- Covers the rear of a cable plug, where thin wires fan out from the lead, and gives the fingers a hold.
- Datum: the plug's axis and its rear face.
- Plug body: 13.82 mm square. The boot may cover its last 4 mm.
- A latch runs along one side of the plug. Its thumb pad, 5.4 mm wide, ends 4.2 mm from the rear face and must stay free to press.
- Lead: 5.5 mm, leaving straight back. The five wires need some 10 mm to spread to the plug's ways.
- It must stay on when the plug is pulled by the boot.
- Dry place, -20 to 60 °C.
- 100,000 a year.

A soft boot can be smaller than what it grips, so it holds by stretch and needs no clip. I mould it in TPE and bond it on.

- **Mouth:** it reaches 3.7 mm over the plug, up to a shoulder, and so ends 0.5 mm short of the latch's pad. Its inner 2.2 mm is about 13.3 mm square and grips the 13.82 mm plug.
- **Latch side:** the mouth's rim has a gap 6.4 mm wide and 1.5 mm deep, which leaves 2 mm free behind the 5.4 mm pad.
- **Middle:** a hollow taper gives the wires 11 mm to spread between the shoulder and the lead's hole.
- **Tail:** 9 mm long, with a hole that narrows from 5.5 to 5.1 mm and so tightens on the lead.
- **Finger hold:** a dimple on each side of the tail, 3.8 mm wide and 0.5 mm deep. The mould parts along the seams on the other two sides, so each dimple draws straight out of its half and needs no slide.

The boot is 24 mm long.

The model, in CadQuery:

```python
"""Plug boot. Its mouth lies on z = 0, and the lead leaves toward +z."""

import math
import cadquery as cq

DRAFT = 1  # mouldings
SIGNAL_LEAD_D = 5.5
PLUG_PITCH = 4.14
PLUG_RIM = 1.4
BOOT = (17.4, 18.4)
BOOT_TAIL = (12.2, 12.4)
BOOT_STEPS = (6, 15, 24)  # end of the mouth, of the taper, of the tail
BOOT_GRIP = 3.7
BOOT_STRETCH = 0.4  # over the plug, and over the lead
BOOT_WALL = 2
BOOT_DIMPLE = (4, 0.6)
BOOT_RECESS, BOOT_NOTCH = (0.9, 1.5), 6.4  # in the mouth: rim, depth; width of the rim's gap at the latch
BOOT_SEAM = (0.3, 0.15)


def rounded_rect(width, height, radius):
    return cq.Sketch().rect(width, height).vertices().fillet(radius).reset()


def rounded_loft(sections):
    sketches = [rounded_rect(*size, 1).moved(cq.Location((0, 0, z))) for size, z in sections]
    return cq.Workplane("XY").placeSketch(*sketches).loft(ruled=True)


def boot_room():
    side, (mouth, taper, tail) = 3 * PLUG_PITCH + PLUG_RIM, BOOT_STEPS
    slope = math.cos(math.radians(DRAFT))  # a drafted extrusion is measured along its slope
    grip = (
        cq.Workplane("XY")
        .rect(side - BOOT_STRETCH, side - BOOT_STRETCH)
        .extrude(BOOT_GRIP / slope, taper=DRAFT)
    )
    notch = BOOT[0] / 2 + 0.1
    outline = (
        rounded_rect(BOOT[0] - 2 * BOOT_RECESS[0], BOOT[1] - 2 * BOOT_RECESS[0], 0.5)
        .push([(-notch / 2, 0)])
        .rect(notch, BOOT_NOTCH)
        .reset()
        .clean()
    )
    recess = cq.Workplane("XY").placeSketch(outline).extrude(BOOT_RECESS[1] / slope, taper=DRAFT)
    funnel = rounded_loft([
        ((side - 1.4, side - 1.4), BOOT_GRIP),
        ((side - 1.6, side - 1.6), mouth + 1),
        ((BOOT_TAIL[0] - 2 * BOOT_WALL, BOOT_TAIL[1] - 2 * BOOT_WALL + 0.2), taper),
    ])
    lead = cq.Solid.makeCone(
        SIGNAL_LEAD_D / 2, (SIGNAL_LEAD_D - BOOT_STRETCH) / 2, tail - taper, pnt=cq.Vector(0, 0, taper)
    )
    return grip.union(recess).union(funnel).union(cq.Workplane(obj=lead))


mouth, taper, tail = BOOT_STEPS
boot = rounded_loft([
    ((size[0] - less, size[1] - less), z)
    for size, z, less in ((BOOT, 0, 0), (BOOT, mouth, 0.3), (BOOT_TAIL, taper, 0), (BOOT_TAIL, tail, 0.4))
])
for side in (1, -1):
    dimple = cq.Solid.makeCone(
        BOOT_DIMPLE[0] / 2,
        BOOT_DIMPLE[0] / 2 - BOOT_DIMPLE[1],
        BOOT_DIMPLE[1],
        pnt=cq.Vector(side * BOOT_TAIL[0] / 2, 0, (taper + tail) / 2),
        dir=cq.Vector(-side, 0, 0),
    )
    boot = boot.cut(cq.Workplane(obj=dimple))
for side in (1, -1):
    crest = [(BOOT[1], 0), (BOOT[1] - 0.3, mouth), (BOOT_TAIL[1], taper), (BOOT_TAIL[1] - 0.4, tail)]
    seam = [(side * (size / 2 - BOOT_SEAM[1]), z) for size, z in crest] + [(side * BOOT[1], tail), (side * BOOT[1], 0)]
    boot = boot.cut(cq.Workplane("YZ").polyline(seam).close().extrude(BOOT_SEAM[0] / 2, both=True))
boot = boot.cut(boot_room())

result = boot
```
